A foot plate, 6 thick, sticks out to one side of the leg bar above it and needs support from below. Use the leg's axis and the plate's underside as datum.

The leg is 30 square, with an M8 thread up its middle, open downward through the plate. The plate reaches 120 inward from the axis, 30 outward, 140 forward and 80 back. A bent ankle plate covers the support's front, level with the leg's front face, and is fixed by M6 screws at 24 and 100 inward, 15 below the plate.

A person may step anywhere on the plate with 1,000 N. About 70 is free beneath it. Each machine has two feet, and one machine is made a year.

This is a short cantilever. It hangs on the M8 screw in the leg's axis, so 1,000 N at the plate's inner edge, 120 mm away, bends it by 120 Nm. A solid 30 x 30 bar has a section modulus of 4.5 cm³, and 3.2 at the screw's hole, so it sees about 37 MPa without help from the ankle plate. 6061-T6 bears that easily.

It is solid because of a step on the toe. 1,000 N at 140 forward tips the plate over the bar's front edge and up against the leg's rear edge, 30 mm apart. The front edge then carries 1,000 x 155 / 30 = 5.2 kN, 15 mm off the bar's middle, which can twist it by 78 Nm. An open slotted profile would see about 150 MPa of shear from that, and 6063-T6 yields at about 100. The solid bar in 6061-T6 sees 14 MPa. It weighs 0.32 kg, 0.18 more than the profile would.

The bar is as wide as the leg, so the fronts are level and the ankle plate lies flat on both. Two M6 threads in its front, 10 deep and 15 below the foot plate, take the ankle plate's screws. They lie at half the bar's height, so the same bar, turned over, serves the other foot.

I saw it to 135: from the leg's outer face to the plate's inner edge. One 8.5 mm hole on the leg's axis lets an M8 screw pass up into the leg and clamp bar and plate together.

The part in FreeCAD (millimetres):

```python
"""Sole bar, solid 6061-T6. z runs inward from the left leg's axis, x up and y back; the foot plate's underside is at x = 15.

Turned over, it serves the right foot.
"""

import FreeCAD as App
import Part
from FreeCAD import Vector

X, Y = Vector(1, 0, 0), Vector(0, 1, 0)
size = 30
SOLE_WIDE = 135
ANKLE_SCREWS = (24, 100)
ANKLE_THREAD, ANKLE_DRILL, ANKLE_TAP = 6, 5, 10  # M6, its tap drill, and the thread's depth
BAR_HOLE = 8.5  # M8 through a profile

start = -size / 2
part = Part.makeBox(size, size, SOLE_WIDE, Vector(-size / 2, -size / 2, start))  # solid, to bear the twist of a step on the toe
part = part.cut(Part.makeCylinder(BAR_HOLE / 2, size, Vector(-size / 2, 0, 0), X))

# Threads for the ankle plate, in the front
for z in ANKLE_SCREWS:
    mouth = Vector(0, -size / 2, z)
    part = part.cut(Part.makeCylinder(ANKLE_THREAD / 2, ANKLE_TAP, mouth, Y))
    part = part.cut(Part.makeCylinder(ANKLE_DRILL / 2, ANKLE_TAP + 3, mouth, Y))

result = part
Part.show(result)
```
